We need a piece that links an ROV arm's push rod to a claw's two jaws. Measure Z from the arm's flange, with the rod drawn back; it moves 17.3 mm forward.

- Rod: 8 mm, shoulder at Z 4.5, then an M6 × 8 stud. Below Z 3 the room round it is 16 mm across; from there to Z 8.5, 17 mm.
- Jaw roots: 5.6 mm thick, in the middle plane. Their undersides fall away at 58° from Z 18 at the centre.
- Drive screws at X ±18.75, Z 14.6, from opposite faces: 4.15 × 12 mm shank, M3 end, 5.4 × 2 mm head, which must not protrude.
- Base: ears 47.6 mm apart, floor at Z 8.5.

In a haul each screw pulls 3.0 kN forward and 1.55 kN outward; the rod holds 6 kN. Side loads reach the rod too. Sea water, greased. Yearly need: 150.

Each drive screw needs support on both sides of a jaw root, so the piece is a pair of cheeks joined over a central hub. The slot between them is 5.85 mm wide. Its floor keeps a low ridge in the middle, shaped to clear the sloping roots, which ties the cheeks together.

I mill it from 7075-T73, of at least 385 MPa yield, and hard anodise it. The T73 temper resists stress corrosion in sea water. The threads stay bare, and this alloy corrodes faster there than 6061, so they are sealed with compound. The ends are 17.5 mm thick, which sinks the screw heads flush; the middle swells to 26 mm, where both pulls come together.

The 13 mm hub takes the full rod in a socket 4 mm deep, so side loads stay off the thread. The M6 thread has 7.3 mm of metal: 6,000 / (π × 6 × 7.3) = 44 MPa nominal shear.

A blend of 6.35 mm radius leads the pull from cheeks to hub. The slot cuts into it, and there I estimate 285 MPa at full haul. 6061-T6, with 276 MPa yield, would miss that by 3%; 7075-T73 holds it with a factor of 385 / 285 = 1.35. The stress is only an estimate, so that spot still has to be tested at the full haul.

The part in FreeCAD (millimetres):

```python
"""Crosshead. Z 0 is the underside of its cheeks, 10.5 mm (cross_z) ahead of the arm's flange with the rod drawn back.

pivot_z, pin_z, sole_z and toe count from the flange. The tongues are the jaw roots; each has a slanting cam slot,
in which a slide block on the drive screw runs.

The metal is 7075-T73: at full haul 6061-T6 would yield where the slot cuts into the hub's blend.
"""

import math
import FreeCAD as App
import Part
from FreeCAD import Vector

coat = 0.03
bored_over = coat + 0.01  # so that a bore comes out inside H8
pivot_x, pivot_z = 27.5, 10
pin_x = 18.75
cam_angle = 27.5  # of the slots, with the jaws shut
lever = pivot_x - pin_x
pin_z = pivot_z + lever * math.tan(math.radians(cam_angle))
tongue_t = 5.6
edge_r = 1
lead_in = 0.3
sole_x, sole_z, sole_r = 20.5, 2, 19  # the underside of the tongue leaves a deep wall under the cam slot
sole_angle = 58
bore_lead_in = 0.5
cross_z, cross_h = 10.5, 9
cross_d, cross_end_w, cross_w = 47.5, 17.5, 26
nose_x, ramp_x = 9.8, 13.3
nose_r, ramp_r = 1.5, 2.5
cross_top_r, cross_foot_r = 2, 3  # of the round ends
cross_gap = tongue_t + 0.25
ridge_play, ridge_h, ridge_runout = 0.4, 1.3, 1  # the ridge under the tongues, which joins the cheeks
hub_d, hub_h, hub_blend = 13, 10, 6.35  # the wide blend leads the haul from the cheeks into the rod
rod_socket, rod_socket_depth = 8 + bored_over, 4  # 8 H8: the full 8 mm rod takes the side loads, and its shoulder seats on the floor
rod_thread, rod_pitch, rod_stud = 6, 1, 8  # M6 x 8 on the rod's end
head_h = 2
pin_d = 4.2  # H7 in jaws, blocks and cheeks; all are greased
pin_hole = pin_d + coat
shank_l = 12
thread_d = 3
head_play = 0.2  # the shoulder seats in the far cheek, so the head never draws the cheeks together
counterbore_d = 5.8
drive_under = cross_end_w / 2 - head_h
far = 200  # reaches past every piece
knee = Vector(sole_x - sole_r * math.tan(math.radians(sole_angle / 2)), 0, sole_z)
toe = Vector(0, 0, sole_z + knee.x * math.tan(math.radians(sole_angle)))
rod_seat = rod_socket_depth - hub_h  # in the crosshead, from its underside
rod_tapped = rod_stud + 1.5 * rod_pitch


def polygon(points):
    """The flat face with these corners."""
    return Part.Face(Part.makePolygon(points + points[:1]))


def rims(part, diameter):
    """The round edges of that diameter, from the lowest up."""
    edges = [e for e in part.Edges if isinstance(e.Curve, Part.Circle) and abs(2 * e.Curve.Radius - diameter) < 1e-4]
    return sorted(edges, key=lambda e: e.CenterOfMass.z)


def screw_bore(under, width):
    """The stepped hole for a shoulder screw, along z, with its head on the +z side of a clevis."""
    seat, sunk = under - shank_l, under - head_play
    section = [(0, width), (0, -width), (thread_d / 2, -width), (thread_d / 2, seat), (pin_hole / 2, seat),
               (pin_hole / 2, sunk), (counterbore_d / 2, sunk), (counterbore_d / 2, width)]
    return polygon([Vector(x, 0, z) for x, z in section]).revolve(Vector(0, 0, 0), Vector(0, 0, 1), 360)


def screw_places(x, z):
    """The right screw enters from the front, the left one from the back."""
    place = App.Placement(Vector(x, 0, z), App.Rotation(Vector(1, 0, 0), 90))
    return [App.Placement(Vector(0, 0, 0), App.Rotation(Vector(0, 0, 1), turn)) * place for turn in (0, 180)]


def crosshead_plan():
    """The flanks, which run on past the round ends."""
    quarter = [(nose_x, cross_w / 2), (ramp_x, cross_end_w / 2), (cross_d / 2 + cross_top_r, cross_end_w / 2)]
    half = quarter + [(x, -y) for x, y in reversed(quarter)]
    outline = half + [(-x, -y) for x, y in half]
    return polygon([Vector(x, y, 0) for x, y in reversed(outline)])


def ridge_corners():
    """The floor of the crosshead's slot, from its right foot beside the hub over the crest."""
    slope = math.tan(math.radians(sole_angle))
    apex = toe.z - cross_z - ridge_play / math.cos(math.radians(sole_angle))
    foot_x = hub_d / 2 + ridge_runout
    right = [(foot_x, apex - foot_x * slope), ((apex - ridge_h) / slope, ridge_h)]
    return right + [(-x, z) for x, z in reversed(right)]


bore = screw_bore(drive_under, cross_w)

flanks = crosshead_plan().extrude(Vector(0, 0, cross_h))
for corner_x, corner_r in ((nose_x, nose_r), (ramp_x, ramp_r)):
    flanks = flanks.makeFillet(corner_r, [e for e in flanks.Edges if abs(abs(e.CenterOfMass.x) - corner_x) < 1e-4])
flanks = flanks.makeFillet(edge_r, [e for e in flanks.Edges if e.CenterOfMass.z > cross_h - 1e-4])

crosshead = Part.makeCylinder(cross_d / 2, cross_h)
crosshead = crosshead.makeFillet(cross_top_r, [max(crosshead.Edges, key=lambda e: e.CenterOfMass.z)])
crosshead = crosshead.makeFillet(cross_foot_r, [min(crosshead.Edges, key=lambda e: e.CenterOfMass.z)])
crosshead = crosshead.common(flanks).removeSplitter()

hub = Part.makeCylinder(hub_d / 2, hub_h, Vector(0, 0, -hub_h))
crosshead = crosshead.fuse(hub).removeSplitter()
crosshead = crosshead.makeFillet(hub_blend, [rims(crosshead, hub_d)[-1]])

socket = Part.makeCylinder(rod_socket / 2, rod_socket_depth, Vector(0, 0, rod_seat - rod_socket_depth))
thread = Part.makeCylinder(rod_thread / 2, rod_tapped, Vector(0, 0, rod_seat))
crosshead = crosshead.cut(socket).cut(thread)
crosshead = crosshead.makeChamfer(bore_lead_in, [rims(crosshead, hub_d)[0]])
crosshead = crosshead.makeChamfer(lead_in, [rims(crosshead, rod_socket)[0]])

ridge = ridge_corners()
foot_z = ridge[0][1]
slot_outline = [(far / 2, foot_z)] + ridge + [(-far / 2, foot_z), (-far / 2, foot_z + far), (far / 2, foot_z + far)]
slot = polygon([Vector(x, -cross_gap / 2, z) for x, z in slot_outline]).extrude(Vector(0, cross_gap, 0))
crosshead = crosshead.cut(slot)

# lead-in for the tongues and blocks
mouth = polygon([
    Vector(-cross_d / 2, -cross_gap / 2 - lead_in, cross_h),
    Vector(-cross_d / 2, -cross_gap / 2, cross_h - lead_in),
    Vector(-cross_d / 2, cross_gap / 2, cross_h - lead_in),
    Vector(-cross_d / 2, cross_gap / 2 + lead_in, cross_h),
]).extrude(Vector(cross_d, 0, 0))
crosshead = crosshead.cut(mouth)

for place in screw_places(pin_x, pin_z - cross_z):
    crosshead = crosshead.cut(bore.transformed(place.toMatrix()))

result = crosshead.removeSplitter()
Part.show(result)
```
